When a robot's tail climbs stairs, step edges push its narrow belt upward between two wheels. A support above the lower run must take 125 N there. Heights count from the line through the axles, widths from the side plate's outer face, lengths from a point 124 mm behind the front axle. The belt's inner face runs at −58.4 mm, from 9 to 33 mm out. The plate has M4 clearance holes at lengths ±26 mm, height −34 mm. The same part must steady a fender, whose lug has its underside at −18 mm and M4 threads 53 mm out, at lengths ±8 mm; the fender's skirt begins at 59 mm. Toothed drums of 62.4 mm radius turn on the axles, 226 mm apart; from 35 to 56 mm out they carry tyres of 76 mm radius. Mud and grit are constant, and 60 are wanted a year.

A sole, posts and an arm that reaches through the belt's loop would be several pieces in sheet metal. Sintered PA12 makes them one, without a mould, and slides on rubber without scoring it.

The sole is 104 mm long and 6 mm thick, with its ends raised and rounded so that the pockets in the belt's inner face don't catch. It stands 0.5 mm off the belt and touches only when a step pushes.

Two posts, 12 mm wide, rise against the plate and hold M4 inserts. A load of 125 N at the belt's middle, 21 mm out, makes 2.6 N·m. The posts lean on the plate up to 18 mm above the screws, so each screw is pulled with 73 N. With the load at one end of the sole, the nearer screw takes about 220 N. Sloping flanks carry the sole's outer edge.

A stay 28 mm wide and 6 mm thick runs out to 58.5 mm under the fender's lug, with two 4.5 mm holes. A web joins it to the sole.

The part in build123d (millimetres):

```python
"""Tail skid. Backs the tail belt's lower run on step edges; two posts hold it to the side plate, and a stay reaches through the belt's loop to the fender's skirt.
x is the length and y the height, both from the brief's datums; z is the width, but from the robot's centre plane, so the side plate's outer face lies at z = 133."""

from collections import namedtuple
from build123d import *

SIDES = (1, -1)
UP = (0, 0, 1)
REAR = (0, 1, 0)
ON = (Align.CENTER, Align.CENTER, Align.MIN)
PITCH = {3: 0.5, 4: 0.7, 5: 0.8, 6: 1, 12: 1.5}  # ISO 261
CLEAR = {3: 3.4, 4: 4.5, 5: 5.5, 6: 6.6}  # ISO 273, medium
Holes = namedtuple("Holes", "name at along d depth tap through", defaults=(False, False))


def both(half):
    """A whole outline from its +x half."""
    return [*half, *((-x, *rest) for x, *rest in reversed(half))]


SPROCKET_R = 60
CORD_T = 1.2
CORD_COVER = 1
DRUM_R = SPROCKET_R - CORD_T / 2 - CORD_COVER
TAIL_BELT_X = (142, 166)
SKID_Z = (0.5 - DRUM_R, -46)
PLATE_X = 130
PLATE_T = 3
TAIL_SKID_HALF = 52
TAIL_SKID_T = 6
TAIL_SKID_SCREWS = [(-26, -34), (26, -34)]
STAY_HALF, STAY_Z, STAY_SCREWS = 14, (-24, -18), [(186, e * 8) for e in SIDES]  # from the tail skid to the fender's skirt
SKIRT_X = 192


def outline(points):
    """A face through (x, y) corners; a third number rounds that corner."""
    with BuildSketch(mode=Mode.PRIVATE) as face:
        with BuildLine():
            Polyline(*[p[:2] for p in points], close=True)
        make_face()
        for x, y, radius in (p for p in points if len(p) > 2):
            fillet(face.vertices().sort_by_distance((x, y, 0))[0], radius)
    return Sketch([f if f.normal_at().Z > 0 else -f for f in face.faces()])


def rounded_box(x0, x1, y0, y1, radius):
    return outline([(x0, y0, radius), (x1, y0, radius), (x1, y1, radius), (x0, y1, radius)])


def across(face, x0, x1, mode=Mode.ADD):
    """Extrudes a side view (y, z) from x0 to x1."""
    extrude(Plane.YZ.offset(x0) * face, x1 - x0, dir=(1, 0, 0), mode=mode)


def upright(face, z0, z1, mode=Mode.ADD):
    """Extrudes a plan (x, y) from z0 to z1."""
    extrude(Plane.XY.offset(z0) * face, z1 - z0, dir=UP, mode=mode)


def rods(points, way, d, length, mode=Mode.ADD):
    with Locations(*[Plane(p, z_dir=way) for p in points]):
        Cylinder(d / 2, length, align=ON, mode=mode)


def core_depth(holes):
    """A blind thread's core hole runs three pitches deeper."""
    return holes.depth + (0 if holes.through else 3 * PITCH[holes.d])


def drill(*sets):
    for holes in sets:
        rods(holes.at, holes.along, holes.d, holes.depth, Mode.SUBTRACT)
        if holes.tap and not holes.through:
            rods(holes.at, holes.along, holes.d - PITCH[holes.d], core_depth(holes), Mode.SUBTRACT)


def level(points, z):
    return [(x, y, z) for x, y in points]


inner, outer, sole, top = PLATE_X + PLATE_T, TAIL_BELT_X[1] - 1, SKID_Z[0], SKID_Z[0] + TAIL_SKID_T
with BuildPart() as part:
    upright(outline(both([(TAIL_SKID_HALF - 8, sole, 10), (TAIL_SKID_HALF, sole + 3, 1), (TAIL_SKID_HALF, top, 1)])), inner, outer)
    for x, z in TAIL_SKID_SCREWS:
        across(outline([(top - 1, inner), (z + 18, inner), (z + 18, inner + 4), (z, inner + 12), (top, outer), (top - 1, outer)]), x - 6, x + 6)
    upright(rounded_box(-STAY_HALF, STAY_HALF, *STAY_Z, 1), inner, SKIRT_X - 0.5)
    across(outline([(top - 1, inner), (STAY_Z[0], inner), (STAY_Z[0], outer + 14), (top, outer), (top - 1, outer)]), -2, 2)  # the stay's web
    drill(Holes("inserts", level(TAIL_SKID_SCREWS, inner), UP, 5, 8), Holes("fender screws", [(y, STAY_Z[0], x) for x, y in STAY_SCREWS], REAR, CLEAR[4], STAY_Z[1] - STAY_Z[0]))

result = part.part
```
